A massage head has a lamp inside and must also grip the skin by suction. One clear part in its middle should do both: pass the light and form the suction cup.

Heights are from the head's flat underside, positive into the head. The 4 mm floor there has a recess Ø36.2, 2 mm deep, with a Ø32 hole on through. Eight round contacts, Ø24, stand on a 74 mm circle and end at −17; the skin must meet them and the cup together.

Air leaves through a Ø4 pipe on the axis that ends at −2. It needs a lip seal, Ø8 × 2, at its entry. A filter disc, Ø10 × 2, keeps liquid out and is changed from the skin side for each patient.

Vacuum is up to 80 kPa, and the pull should be 55 N or more. Oil, gel and disinfectant wipes touch it. 200 a year.

Light and suction in one piece call for a clear, stiff material that polishes well: acrylic, turned from cast rod. Alcohol can craze it, so the wipes must be free of that.

The cup's bore follows from the pull. At 80 kPa, Ø32 gives 804 mm² × 0.08 = 64 N. A 4 mm wall makes it Ø40, which leaves 5 mm to the contacts for a wipe. The rim ends at −17, level with their faces, and is rounded by 1.5 mm for the skin. The cup is 12 mm deep, which leaves a 7 mm roof.

That roof holds the air's parts in line: the lip seal's seat on top, a 4.5 mm bore, and the filter's seat below, 1 mm beyond the pipe's end. A Ø36 spigot, 2 mm high, centres the part in the recess. Adhesive on its ring and on the shoulder has about 440 mm², so 64 N is 0.15 MPa.

The model, in build123d:

```python
"""Lens."""

import math
from functools import cache
from build123d import *

AIR_BORE = 4.5
PIPE_SEAL, CUP_FILTER = (8, 2), (10, 2)  # diameter and thickness
LENS_D, LENS_T, CUP_D, CUP_BORE, CUP_DEEP = 36, 2, 40, 32, 12  # the lens is also the suction cup between the electrodes
ELECTRODE_HIGH = 17
UP = (Align.CENTER, Align.CENTER, Align.MIN)
FLIP = Rot(180, 0, 0)


def sin(angle):
    return math.sin(math.radians(angle))


def tan(angle):
    return math.tan(math.radians(angle))


def path(corners, closed=False):
    """Lines through corners (x, y, r): r rounds a corner, and a negative r chamfers it."""
    points, runs = [Vector(*c[:2]) for c in corners], []
    for k, (p, corner) in enumerate(zip(points, corners)):
        r = corner[2] if len(corner) > 2 else 0
        back, on = (points[k - 1] - p).normalized(), (points[(k + 1) % len(points)] - p).normalized()
        half = back.get_angle(on) / 2
        reach = r / tan(half) if r > 0 else -r
        runs.append((p + back * reach, p + (back + on).normalized() * (r / sin(half) - r) if r > 0 else None, p + on * reach))
    edges = []
    for k, (a, middle, b) in enumerate(runs):
        if (b - a).length > 1e-6:
            edges.append(Edge.make_line(a, b) if middle is None else Edge.make_three_point_arc(a, middle, b))
        if closed or k + 1 < len(runs):
            edges.append(Edge.make_line(b, runs[(k + 1) % len(runs)][0]))
    return edges


def outline(corners, grow=0, on=Plane.XY):
    """The face inside such corners, grown all round."""
    wire = Wire(path(corners, closed=True))
    face = Face(wire.offset_2d(grow, Kind.INTERSECTION) if grow else wire)
    return on * (face if face.normal_at().Z > 0 else -face)


def half_section(profile):
    """The face to revolve about z; corners are diameter, z and edge."""
    return outline([(c[0] / 2, *c[1:]) for c in profile], on=Plane.XZ)


def disc(d, z0, z1, mode=Mode.ADD):
    with Locations((0, 0, min(z0, z1))):
        Cylinder(d / 2, abs(z1 - z0), align=UP, mode=mode)


def drill(places, d, depth, above=0):
    with Locations(*places):
        disc(d, -depth, above, Mode.SUBTRACT)


CUP_ROOF = CUP_DEEP - ELECTRODE_HIGH


def lens_profile(bore):
    """z = 0 is the shell's underside; the rim lies level with the electrodes' faces."""
    rim = -ELECTRODE_HIGH
    return [(bore, LENS_T), (LENS_D, LENS_T, -0.3), (LENS_D, 0), (CUP_D, 0), (CUP_D, rim, 1.5), (CUP_BORE, rim, 1.5), (CUP_BORE, CUP_ROOF, 2), (bore, CUP_ROOF)]


@cache
def make_lens():
    with BuildPart() as lens:
        revolve(half_section(lens_profile(AIR_BORE)), Axis.Z)
        drill([Pos(0, 0, LENS_T)], *PIPE_SEAL)
        drill([Pos(0, 0, CUP_ROOF) * FLIP], *CUP_FILTER)
    return lens.part


result = make_lens()
```
